- Carries seven lamp ballasts above a fan in the base of a disinfection tower, and lets the fan's air rise between them.
- Datum: centre of the rack's place on the tray's top; x across, y outward.
- Ballasts: 215 x 44 x 26 mm, 380 g, long side along y, an M4 screw at each end 204 mm apart.
- Fan below: 80 mm square, 25 mm high, 76 mm bore, centred at (0, 5). Four screws at ±35.75 mm from its centre are driven from above; their heads reach 27 mm.
- Tray threads: M4 at (±226, -20) and (±226, 80).
- Two fixed 16 mm standoffs rise from the tray at (±93, -93). The rack must slide out past them, toward +y.
- Two 16 mm pillars for the cover stand on the rack at (±155, -25), each held by an M6 screw from below.
- Frame ribs rise beyond x = ±217 between y = -78 and -43, through tray openings that start at x = ±212 and run from y = -81 to -40.
- 500 a year.

This is a shelf bridging a fan, with little weight (2.7 kg of ballasts) and many openings. One sheet of 2 mm 5052, laser cut and bent to a top hat, gives shelf, legs and feet. The alloy bends at a 2 mm inside radius and spreads the ballasts' heat.

A height of 36 mm leaves 34 mm inside, 7 mm above the fan's screws. Ballasts at 62 mm pitch leave 18 mm gaps, which also take the 16 mm pillars and standoffs. Slots in the gaps add up to about 9,800 mm², twice the fan's bore. The two middle ones are 18 mm wide, so a driver reaches the fan's screws.

The standoffs' slots are open at the inner edge, so the rack slides out. The feet stop at y = -37, clear of the ribs. The ballasts' holes take press nuts, as nobody can hold a nut below.

CAD program (CadQuery, mm):

```python
"""Ballast rack."""

import cadquery as cq

RACK_X, RACK_Y, RACK_W, RACK_H, RACK_T, RACK_R, RACK_FOOT = 214, 155, 218, 36, 2, 2, 20
RACK_SCREW_X, RACK_SCREW_Y, RACK_NOTCH = 226, (-20, 80), 72  # the feet end short of the frame ribs
BALLAST_W = 44
BALLAST_PITCH = 62
BALLAST_EAR_Y = 102
BALLAST_X = [BALLAST_PITCH * k for k in range(3, -4, -1)]
PILLAR_D = 16
STANDOFF_X, STANDOFF_Y = 1.5 * BALLAST_PITCH, 62
PILLAR_X, PILLAR_Y = 2.5 * BALLAST_PITCH, 130
CLEAR = {3: 3.4, 4: 4.5, 5: 5.5, 6: 6.6, 8: 9}  # clearance holes
CLINCH = {4: (5.4, 7.9, 2), 6: (8.7, 11, 4)}  # press nuts: hole, body, height
RACK_FEET = [(s * RACK_SCREW_X, y) for s in (1, -1) for y in RACK_SCREW_Y]
BALLAST_EARS = [(x, s * BALLAST_EAR_Y) for x in BALLAST_X for s in (-1, 1)]


def rack_cutouts():
    """Openings in the rack's top: press nuts, air slots between the ballasts, ways for the standoffs and the pillars' screws."""
    return (
        cq.Workplane("XY")
        .pushPoints(BALLAST_EARS)
        .circle(CLINCH[4][0] / 2)
        .pushPoints([(s * STANDOFF_X, -RACK_W / 2) for s in (-1, 1)])  # open to the edge, so that the rack slides out
        .slot2D(2 * (STANDOFF_Y - RACK_Y) + RACK_W + PILLAR_D + 2, PILLAR_D + 2, 90)
        .pushPoints([(s * PILLAR_X, PILLAR_Y - RACK_Y) for s in (-1, 1)])
        .circle(CLEAR[6] / 2)
        .pushPoints([(s * BALLAST_PITCH / 2, 0) for s in (-1, 1)])  # the fan's screws pass through these two
        .slot2D(140, BALLAST_PITCH - BALLAST_W, 90)
        .pushPoints([(s * 1.5 * BALLAST_PITCH, 0) for s in (-1, 1)])
        .slot2D(140, 12, 90)
        .pushPoints([(-PILLAR_X, 35), (PILLAR_X, 35)])
        .slot2D(70, 12, 90)
        .extrude(RACK_H + 1)
    )


leg, toe, low, high = RACK_X - RACK_T / 2, RACK_X + RACK_FOOT, RACK_T / 2, RACK_H - RACK_T / 2
path = cq.Wire.makePolygon(
    [(x, 0, z) for x, z in ((-toe, low), (-leg, low), (-leg, high), (leg, high), (leg, low), (toe, low))]
).fillet(RACK_R + RACK_T / 2)

rack = (
    cq.Workplane("YZ", origin=(-toe, 0, low))
    .rect(RACK_W, RACK_T)
    .sweep(path)
    .cut(rack_cutouts())
    .cut(cq.Workplane("XY", origin=(0, -RACK_W / 2, 0)).box(2 * toe, 2 * RACK_NOTCH, 2 * (RACK_R + RACK_T)))
    .cut(cq.Workplane("XY").pushPoints(RACK_FEET).circle(CLEAR[5] / 2).extrude(RACK_H))
)

result = rack
```
